Eight UV sensors look out through the crown of a disinfection tower. Each needs a body that holds its window in front of its circuit board. Distances are forward from the inner face of a bracket.

- Bracket: 3 mm sheet with a 28 mm hole and two M3 threads, 17.5 mm either side of the hole's centre. The sensor is fitted from behind.
- Skirt: a 29 mm hole on the same axis. Its outer surface is 21 mm forward.
- Window: a quartz disc, 25 mm in diameter and 2 mm thick, to end about level with the skirt.
- Board: 44 × 30 × 1.6 mm, with holes that match the M3 threads. It lies behind the body, and its parts stand forward into it, within a 22 mm circle.
- The same M3 × 10 screws should hold board and body.
- UV-C and wiped surfaces outside.
- 800 a year.

The window, the nose and the board's chamber share one axis, so this is a single turned part. 6061 isn't harmed by UV-C, and it is anodised black.

The nose is 27.5 mm in diameter, which passes the bracket's hole with 0.25 mm all round. It is 21.5 mm long, so it ends 0.5 mm proud of the skirt. A 25.2 mm seat, 2 mm deep, takes the quartz disc flush; the disc is glued in. The 22 mm bore behind it leaves a 1.6 mm ledge for the disc and room for the board's parts.

The flange is 42 mm in diameter and bears on the bracket from behind. It is 5 mm thick: with the 1.6 mm board, an M3 × 10 screw has 3.4 mm left, just enough for the whole thread in the 3 mm bracket. Two 3.4 mm holes through the flange are drilled after turning.

The part in CadQuery (millimetres):

```python
"""Sensor housing."""

import cadquery as cq

CLEAR = {3: 3.4, 4: 4.5, 5: 5.5, 6: 6.6, 8: 9}  # clearance holes
TAB_SCREWS = 17.5
NOSE_D, NOSE_L, NOSE_BORE, SENSOR_FLANGE, SENSOR_FLANGE_T = 27.5, 21.5, 22, 42, 5
DIFFUSER_T = 2
DIFFUSER_SEAT = 25.2

housing = (
    cq.Workplane("XY")
    .circle(SENSOR_FLANGE / 2)
    .extrude(-SENSOR_FLANGE_T)
    .faces(">Z")
    .workplane()
    .circle(NOSE_D / 2)
    .extrude(NOSE_L)
    .faces(">Z")
    .edges()
    .chamfer(0.4)
    .faces(">Z")
    .workplane()
    .cboreHole(NOSE_BORE, DIFFUSER_SEAT, DIFFUSER_T)
    .faces("<Z")
    .workplane()
    .pushPoints([(-TAB_SCREWS, 0), (TAB_SCREWS, 0)])
    .hole(CLEAR[3])
)

result = housing
```
